- Three of these sit on the fixed flange of a robot's main reducer. The outer two stop a swinging steel dog, and the middle one is the angle reference.
- Datum: reducer axis, flange face z = 0, angles from the segment's middle.
- Flange: 336 across, 24 thick. On its 312 circle it has holes for M12 screws at 0°, ±15° and ±30°, and plain 12.3 holes at ±7.5° and ±22.5° (under the middle segment only at ±22.5°, where its longer dowels go on into reamed 12.02 holes in the base, which locate it).
- Reducer case inside: radius 143.
- Dog: 30 across, on radius 166, reaching down to z = 15. It must stop with its centre 42.2° from the segment's middle, and strikes with 69 kN.
- A loose ring, radius 143 to 161, slides on top at z = 40.
- A gauge pin points inward at z = 32; drawn back, its tip is at radius 176.
- Neighbouring segments stand 75° apart.
- 600 a year.

I make all three alike, so there is one drawing and one spare. Each is a 74° sector of C45, radius 144 to 174 and 40 mm high, milled from both sides and, for the notch, from outside. Its ends at ±37° put the dog where it has to stop, and leave 1° to the next segment.

Five M12 screws clamp it. At about 62 kN each they hold 0.15 × 5 × 62 = 46 kN by friction, less than the blow. So it also has four holes for hardened 12 mm dowels, 0.025 under size so that blows don't shake the pins out. If the dowels took everything in equal shares, each would shear at about 150 MPa. But the blow comes at one end, and the 12.3 holes let one dowel bear before the rest: alone it would shear at 69 000 / 113 = 610 MPa, still under the 1000 or so that a hardened pin stands. The two holes at ±22.5° must lie within 0.02 of their places, or the middle segment's dowels won't go into the base.

The ring slides over the screws, so their heads sit in 20 mm counterbores and end 3 mm below the top. A vertical V notch, 2 mm deep, at z = 32 in the outer face is the gauge's reference. Every segment has it, though only the middle one is used.

CAD program (build123d, mm):

```python
"""A1 stop segment."""

import math
from functools import cache
from types import SimpleNamespace as Sizes
from build123d import *

PITCH = {3: 0.5, 4: 0.7, 5: 0.8, 6: 1, 8: 1.25, 10: 1.5, 12: 1.75, 16: 2, 20: 2.5}
CLEAR = {3: 3.4, 4: 4.5, 5: 5.5, 6: 6.6, 8: 9, 10: 11, 12: 13.5, 16: 17.5, 20: 22}
CAP_HEAD = {3: (5.5, 2.5), 4: (7, 3), 5: (8.5, 4), 6: (10, 5), 8: (13, 6), 10: (16, 8), 12: (18, 10)}  # ISO 4762: head, key
NO_WASHER = Sizes(d=0, t=0)
DRIVEN = 0.025  # off the hole that a hardened dowel is driven into (R7), so that blows don't shake it out
EASED = 0.02  # on the hole that a dowel slides into; reamers are stocked in hundredths
HERE, FLIP = Location(), Rot(180, 0, 0)


def facing(origin, z, x=None):
    """A place at origin whose z axis points that way."""
    return Location(Plane(origin, x_dir=x or ((0, 1, 0) if z[1] == 0 else (0, 0, 1) if z[2] == 0 else (1, 0, 0)), z_dir=z))


def ahead(x, y=0):
    return facing((x, y, 0), (1, 0, 0))


def polar(r, angle):
    return r * math.cos(math.radians(angle)), r * math.sin(math.radians(angle))


def grid(xs, ys, z=0):
    return [Pos(x, y, z) for x in xs for y in ys]


def radial(r, angles, z):
    return [Rot(0, 0, a) * facing((r, 0, z), (1, 0, 0)) for a in angles]


def screws(frame, spots, m, length, grip, washer=NO_WASHER):
    """A set of like screws: their seats, thread, length, the thickness that they clamp, and their washers. All are grade 10.9, set with a sealing thread lock."""
    return Sizes(places=[frame * s for s in spots], m=m, length=length, grip=grip, washer=washer, depth=math.ceil(length - washer.t - grip + 1.5 * PITCH[m]))


def dowels(frame, spots, d, length, pressed=0, hard=False):
    """A set of like dowel pins: where they stand out of the piece that they are pressed into, by default half their length deep."""
    return Sizes(places=[frame * s for s in spots], d=d, length=length, pressed=pressed or length / 2, hard=hard)


SHOULDER_OUT, SHOULDER_UP, LINK_L, ELBOW_UP, ARM_L, HAND_L = 350, 815, 850, 145, 820, 170
POSE = {"A1": -55, "A2": -82, "A3": 109, "A4": 108, "A5": 60, "A6": -123}
PLATE = Sizes(d=680, t=40)  # centred on A1, and wide enough for the foot bolts
COLUMN = Pos(0, 0, PLATE.t)
BASE = COLUMN * Rot(0, 0, POSE["A1"])
SHOULDER = facing((0, -SHOULDER_OUT, SHOULDER_UP), (-1, 0, 0), (0, 0, 1))
LINK = COLUMN * SHOULDER * Rot(0, 0, -90 - POSE["A2"])
ARM = LINK * Pos(LINK_L, 0, 0) * Rot(0, 0, -POSE["A3"])
FORK = ARM * Pos(ARM_L, ELBOW_UP, 0) * Rot(-POSE["A4"], 0, 0)
SWING = FORK * Rot(0, 0, -POSE["A5"])
FLANGE = SWING * Pos(HAND_L, 0, 0) * Rot(0, 90, 0) * Rot(0, 0, -POSE["A6"])
LARGE = Sizes(d=336, pcd=312, body=286, flange=24, spigot=28, h=104, out_d=264, out_h=150, rows=(120, 98), m=12)  # A1, A2
MEDIUM = Sizes(d=312, pcd=292, body=270, flange=20, spigot=28, h=76, out_d=246, out_h=125, rows=(110, 88), m=10)  # A3
PEDESTAL = Sizes(r=180, top_r=171, top=380, wall=22)
A2_STOP = Sizes(angles=(55, 79), radii=(165, 216), face=(165, 208), high=120, root=70, draft=2.5)
A1_STOP = Sizes(angle=127.5, spread=105, half=37, radii=(144, 174), t=40, grip=25, ring_r=161, play=0.3, nose=(150, 200), nose_half=12, dowels=(-22.5, -7.5, 7.5, 22.5))
ARM_BODY = Sizes(rear=-202, front=418, wall=9, seat=62, recess=330, cup=159, well=110, web=(-159, -141), mouth=130, pads=(-168, 205), pad_top=228, inlets=((278, 92), (226, 58)), inlet_seat=77)
A3_STOP = Sizes(angles=(-9, 47), radii=(136, 160), face=(154, 200), t=40)
HOUSING = Sizes(r=88, room=65, length=42, spigot=5, seal=(40, 52, 7))
TOOL_FLANGE = Sizes(d=125, t=16, pcd=100, bore=63, bore_depth=6, pin=8)  # ISO 9409-1-100-6-M8
GEAR_1 = BASE * Pos(0, 0, PEDESTAL.top)
GEAR_3 = ARM * Pos(0, 0, ARM_BODY.seat)
SEGMENT_ANGLES = [A1_STOP.angle + a for a in (A1_STOP.spread, 180, -A1_STOP.spread)]  # the dog meets the first and the last; A1 is mastered on the middle one, which nothing strikes
A1_SEGMENTS = [GEAR_1 * Rot(0, 0, a) * Pos(0, 0, LARGE.flange) for a in SEGMENT_ANGLES]
MASTERING = {"A1": 0, "A2": -90, "A3": 0, "A4": 90, "A5": -30, "A6": 0}
GAUGE = Sizes(reach=24, long=85, gap=2, seat=20, a1=(SEGMENT_ANGLES[1], 436))  # from the seat to the pin's tip; A1's angle and height
NOTCH = Sizes(deep=2, run=6)
GAUGE_LUG = Sizes(w=26, a2=(67, 195), a3=(39, 185), a5=(-MASTERING["A5"], 91))  # angle and radius
GAUGE_UP = GAUGE.reach + GAUGE.gap
BAR_4, BAR_6 = Sizes(x=-290, seat=74, top=HOUSING.r + GAUGE_UP, reach=80), Sizes(x=95, seat=72, top=88, reach=65)


def on_face(angle, r, z):
    """A place whose y axis is a radius."""
    return Rot(0, 0, angle - 90) * Pos(0, r, z)


NOTCHES = [BASE * radial(A1_STOP.radii[1], [GAUGE.a1[0]], GAUGE.a1[1])[0], COLUMN * SHOULDER * on_face(*GAUGE_LUG.a2, A2_STOP.high), GEAR_3 * on_face(*GAUGE_LUG.a3, MEDIUM.flange + A3_STOP.t),
           ARM * ahead(ARM_L, ELBOW_UP) * radial(HOUSING.r, [-MASTERING["A4"]], BAR_4.x - BAR_4.reach)[0], SWING * on_face(0, GAUGE_LUG.a5[1], BAR_6.top),
           FLANGE * radial(TOOL_FLANGE.d / 2, [180], BAR_6.x + BAR_6.reach - HAND_L)[0]]
A1_RING = [7.5 + 15 * k for k in range(24)]
UNDER_SEGMENTS = [a for a in A1_RING if any(abs((a - middle + 180) % 360 - 180) < A1_STOP.half for middle in SEGMENT_ANGLES)]
SEGMENT_SCREWS = screws(GEAR_1, [Pos(*polar(LARGE.pcd / 2, a), LARGE.flange + A1_STOP.grip) for a in UNDER_SEGMENTS], LARGE.m, 70, LARGE.flange + A1_STOP.grip)
SEGMENT_PINS = [Pos(*polar(LARGE.pcd / 2, a)) * FLIP for a in A1_STOP.dowels]
SEGMENT_DOWELS = [dowels(place, SEGMENT_PINS, 12, 40, hard=True) for place in A1_SEGMENTS[::2]]  # into the flange of the reducer's case


def outline(points):
    """A sketch through (x, y) or (x, y, corner radius); a negative radius is a chamfer."""
    with BuildSketch() as sketch:
        Polygon(*[p[:2] for p in points], align=None)
        for x, y, radius in (p for p in points if len(p) == 3):
            (fillet if radius > 0 else chamfer)(sketch.vertices().sort_by_distance((x, y, 0))[0], abs(radius))
    return sketch.sketch


def turned(profile):
    """A solid of revolution about z through (r, z) or (r, z, corner radius)."""
    with BuildPart() as part:
        with BuildSketch(Plane.XZ):
            add(outline(profile))
        revolve(axis=Axis.Z)
    return part.part


def sleeve(d, bore, z0, z1):
    return turned([(bore / 2, z0), (d / 2, z0), (d / 2, z1), (bore / 2, z1)])


def sector(radii, angles, corner):
    with BuildSketch() as sketch:
        Polygon((0, 0), *[polar(3 * radii[1], a) for a in (angles[0], sum(angles) / 2, angles[1])], align=None)
        Circle(radii[1], mode=Mode.INTERSECT)
        Circle(radii[0], mode=Mode.SUBTRACT)
        fillet([sketch.vertices().sort_by_distance((*polar(radii[1], a), 0))[0] for a in angles], corner)
    return sketch.sketch


def cut(tool, *places):
    with Locations(*places or [HERE]):
        add(tool, mode=Mode.SUBTRACT)


def seats(fixing, frame):
    return [frame.inverse() * p for p in fixing.places]


def counterbore_d(m, washer=NO_WASHER):
    return max(CAP_HEAD[m][0] + (1 if m < 8 else 2), washer.d + 0.5)


def clearance_holes(fixing, frame, sunk=0):
    cut(sleeve(CLEAR[fixing.m], 0, -fixing.grip - 1, 1), *seats(fixing, frame))
    if sunk:
        cut(sleeve(counterbore_d(fixing.m, fixing.washer), 0, 0, sunk), *seats(fixing, frame))


def dowel_mouths(pins, frame, pressed):
    """Where the pins enter the piece that they are pressed into, or else the one that they locate, and how deep."""
    return [p * (HERE if pressed else FLIP) for p in seats(pins, frame)], pins.pressed if pressed else pins.length - pins.pressed


def dowel_bore(pins, pressed):
    return pins.d - DRIVEN * pins.hard if pressed else pins.d + EASED


def dowel_holes(pins, frame, pressed=False, through=0, jig=False):
    (mouths, depth), r, drilled = dowel_mouths(pins, frame, pressed), dowel_bore(pins, pressed) / 2, pins.d / 2 - 0.1
    reamed, point = (depth + 1.9, 0.6) if jig else (depth + 1, 0.36)
    blind = [(0, 0), (r, 0), (r, -reamed), (drilled, -reamed), (drilled, -depth - 2), (0, -depth - 2 - point * drilled)]
    cut(sleeve(2 * r, 0, -through, 0) if through else turned(blind), *mouths)


def notch_cutter():
    with BuildPart() as vee:
        with BuildSketch(Plane.XZ):
            Polygon((0, -NOTCH.deep), (NOTCH.deep, 0), (-NOTCH.deep, 0), align=None)
        extrude(amount=NOTCH.run / 2, both=True)
        with Locations(*grid([0], (-NOTCH.run / 2, NOTCH.run / 2))):
            add(turned([(0, -NOTCH.deep), (NOTCH.deep, 0), (0, 0)]))
    return vee.part


def mastering_notch(frame, axis_number):
    cut(notch_cutter(), frame.inverse() * NOTCHES[axis_number - 1])


@cache
def make_a1_segment():
    """Three carry the drag ring, and its dog swings in the gap between two of them."""
    with BuildPart() as segment:
        extrude(sector(A1_STOP.radii, (-A1_STOP.half, A1_STOP.half), 1), amount=A1_STOP.t)
        clearance_holes(SEGMENT_SCREWS, A1_SEGMENTS[1], sunk=A1_STOP.t)
        dowel_holes(SEGMENT_DOWELS[0], A1_SEGMENTS[0], pressed=True)
        mastering_notch(A1_SEGMENTS[1], 1)
    return segment.part


result = make_a1_segment()
```
